Between the two wheels on each flank of a pool robot, a cover closes the space inside the track loop. It also carries a foam float that lifts with about 2 N.

x is measured from the robot's centre plane, heights from the wheel axles, lengths from midway between them, in mm.

- Wheel discs of radius 71.3 turn at ±102, out to x 175.
- The track's teeth run at height ±68.5 and beyond, from x 140 to 166. Its band starts at ±72 and reaches x 169.5.
- The hull's wall has two slots midway between the axles, 14.6 × 3.5 at its inner face, centred at heights 62.65 and −56.65. Its inner faces there are at x 129.8 and 128.6.
- Four sockets of 7.6 bore open at x 139.5, at ±34 and heights 61 and −58.5. Their floors are at x 133.3 for the upper two and 132.1 for the lower.
- A skid on the hull bears the track's lower run. It lies between ±56 and reaches x 164; its top is at height −62.5 by the hull and −62.9 at its end.
- Dealers must get it off without undoing screws.
- Sun, knocks, chlorinated water. 60,000 a year, for both flanks.

ASA keeps its colour in the sun without paint, and it is springy enough for hooks. The cover is injection moulded, 3 mm thick.

Its waisted outline follows both wheel discs at 0.9 mm and ends at height ±69, 3 mm short of the track's band. It is the same fore and aft, so one moulding fits both flanks.

Two long hooks reach through the hull's slots and catch behind the wall. Their length of about 39 mm lets them bend gently. Four hollow posts, 8 mm at the root and drafted to fit the sockets, take the knocks, so the hooks only hold the cover on. To take it off, a dealer opens the robot's lid, lifts the filter basket out and, with a blade inside the hull, presses each hook's tip about 0.9 mm toward the height of the axles.

The middle is recessed by 9 mm, with sides sloping at 20°. That stiffens the panel, and its flat back gives the float a face to be glued to.

CAD program (CadQuery, mm):

```python
"""Side cover."""

import math
import cadquery as cq

WALL, THICK, DRAFT, BLEND = 3, 3.5, 0.6, 1.5
SIDES = (1, -1)
AXLE_Y, AXLE_Z = 102, 78
DISC_R = 71.3
DISC_RIM = 171.5
RECESS_R, RECESS_HIGH, RECESS_DEEP, COVER_EDGE = 79, 104, 9, 69
CLIP_PLACES = (62, -56)
POST_X = 34
POST_PLACES = (61, -58.5)
POST_D = 8
SEAM_Z = 155
HALF_WIDTH = 133.5


def lean(height, angle=DRAFT):
    return height * math.tan(math.radians(angle))


def boss(at, d, length, axis):
    """A round boss, or a cored pocket, that narrows as it runs along the axis."""
    return cq.Solid.makeCone(d / 2, d / 2 - lean(length), length, cq.Vector(*at), cq.Vector(*axis))


def wall_x(z):
    """The inner face of the hull's side wall, from the centre plane, at height z above the floor; the axles are at AXLE_Z."""
    return HALF_WIDTH - THICK - lean(SEAM_Z - z)


def waist(radius, height, corner):
    """The shape that is left between two circles about the axles."""
    y = height / 2
    x = AXLE_Y - math.sqrt(radius**2 - y**2)
    middle = AXLE_Y - radius
    return (
        cq.Sketch()
        .arc((x, -y), (middle, 0), (x, y))
        .segment((x, y), (-x, y))
        .arc((-x, y), (-middle, 0), (-x, -y))
        .segment((-x, -y), (x, -y))
        .assemble()
        .vertices()
        .fillet(corner)
        .reset()
    )


def tapered_waist(radius, height, top, corner, slope=20):
    """A waist that narrows from its top down to the depth of the recess."""
    inset = lean(RECESS_DEEP, slope)
    low = waist(radius + inset, height - 2 * inset, corner - inset)
    high = waist(radius, height, corner).moved(cq.Location(cq.Vector(0, 0, RECESS_DEEP)))
    return cq.Workplane("XY", origin=(0, 0, top - RECESS_DEEP)).placeSketch(low, high).loft(ruled=True)


def is_recess_edge(edge):
    """The edges round the recess's rim and round its floor."""
    box, z = edge.BoundingBox(), edge.Center().z
    level = min(abs(z - DISC_RIM), abs(z - DISC_RIM + RECESS_DEEP)) < 0.1
    return level and max(abs(box.ymin), abs(box.ymax)) < COVER_EDGE - 10


def make_side_cover():
    """Drawn with x lengthways, y upward from the axles and z outward from the robot's centre plane: the brief's x is z here."""
    back = DISC_RIM - WALL
    cover = (
        cq.Workplane("XY", origin=(0, 0, back))
        .placeSketch(waist(DISC_R + 0.9, 2 * COVER_EDGE, 0.8))  # the track's teeth show above and below it
        .extrude(WALL)
        .union(tapered_waist(RECESS_R - 2, RECESS_HIGH + 4, back, 8))
        .cut(tapered_waist(RECESS_R, RECESS_HIGH, DISC_RIM, 7))
    )
    cover = cover.edges().filter(is_recess_edge).fillet(BLEND)

    for y, post_y in zip(CLIP_PLACES, POST_PLACES):  # two long hooks, and four posts that stand in sockets
        t, catch = math.copysign(1, y), wall_x(AXLE_Z + y) - 0.1
        arm = [
            (y - t * 0.7, back),
            (y + t * 2.7, back),
            (y + t * 2.2, catch),
            (y + t * 3.2, catch),
            (y + t * 3.2, catch - 0.6),
            (y + t * 1.2, catch - 3.6),
            (y - t * 0.1, catch - 3.6),
        ]
        taper = (
            cq.Workplane(cq.Plane(origin=(0, y, back), xDir=(1, 0, 0), normal=(0, 0, -1)))
            .rect(15, 20)
            .extrude(50, taper=DRAFT)
        )
        hook = cq.Workplane("YZ").polyline(arm).close().extrude(8, both=True).intersect(taper)
        cover = cover.union(hook)

        length = back - wall_x(AXLE_Z + post_y) - THICK - 0.05
        for s in SIDES:
            cover = cover.union(boss((s * POST_X, post_y, back), POST_D, length, (0, 0, -1)))
            cover = cover.cut(boss((s * POST_X, post_y, back - length), 4.4, length, (0, 0, 1)))
    return cover


result = make_side_cover()
```
